A lithium-ion pack lies in a sealed, dry housing under a flat steel strap. Something has to fill the gap between them, so that the pack neither rattles nor gets dented.

- The pack's top is 150 × 68 mm and flat. It weighs 0.875 kg.
- The strap crosses the pack along its length. It is 24 mm wide, and its underside is 2.2 mm above the pack.
- The strap's screws are 83 mm to each side of the pack's middle.
- With the robot on its back, the pack's 8.6 N rests on this part.
- It must stay in place while the strap is lowered blind into the housing.
- Temperature up to 45 °C.
- 30,000 a year.

The gap is 2.2 mm and must stay filled without a hard contact. A soft foam 3 mm thick is squeezed by 27 % there, so it keeps pressing on the pack and takes up small differences in its height.

The pad is 130 × 24 mm: as wide as the strap, and 10 mm short of the pack at each end. Over that area the pack's weight is 8.6 / 3,120 = 0.003 N/mm², which is light for foam.

It is cut from self-adhesive sheet on a steel-rule die. The outline is a plain rectangle with 3 mm corners, which the die cuts cleanly. The adhesive holds the pad to the strap, so both go in together.

The part in build123d (millimetres):

```python
"""Battery pad."""

from build123d import *

X, Y, Z = Vector(1, 0, 0), Vector(0, 1, 0), Vector(0, 0, 1)


def plane(at, axis=Z):
    """A plane at a place that faces along an axis, which may also be given as a function of the place."""
    axis = axis(at) if callable(axis) else axis
    return Plane(at, Y if abs(axis.X) > 0.5 else X, axis)


def oblong(at, width, height, radius=0, axis=Z):
    """A rectangle with round corners or round ends, facing along the axis."""
    with BuildSketch(plane(at, axis)) as sketch:
        if not radius:
            Rectangle(width, height)
        elif 2 * radius >= height:
            SlotOverall(width, height)
        else:
            RectangleRounded(width, height, radius)
    return sketch.sketch.face()


PAD, PAD_THICK = (130, 24, 3), 3

with BuildPart() as pad:
    extrude(oblong((0, 0, 0), *PAD), PAD_THICK)

result = pad.part
```
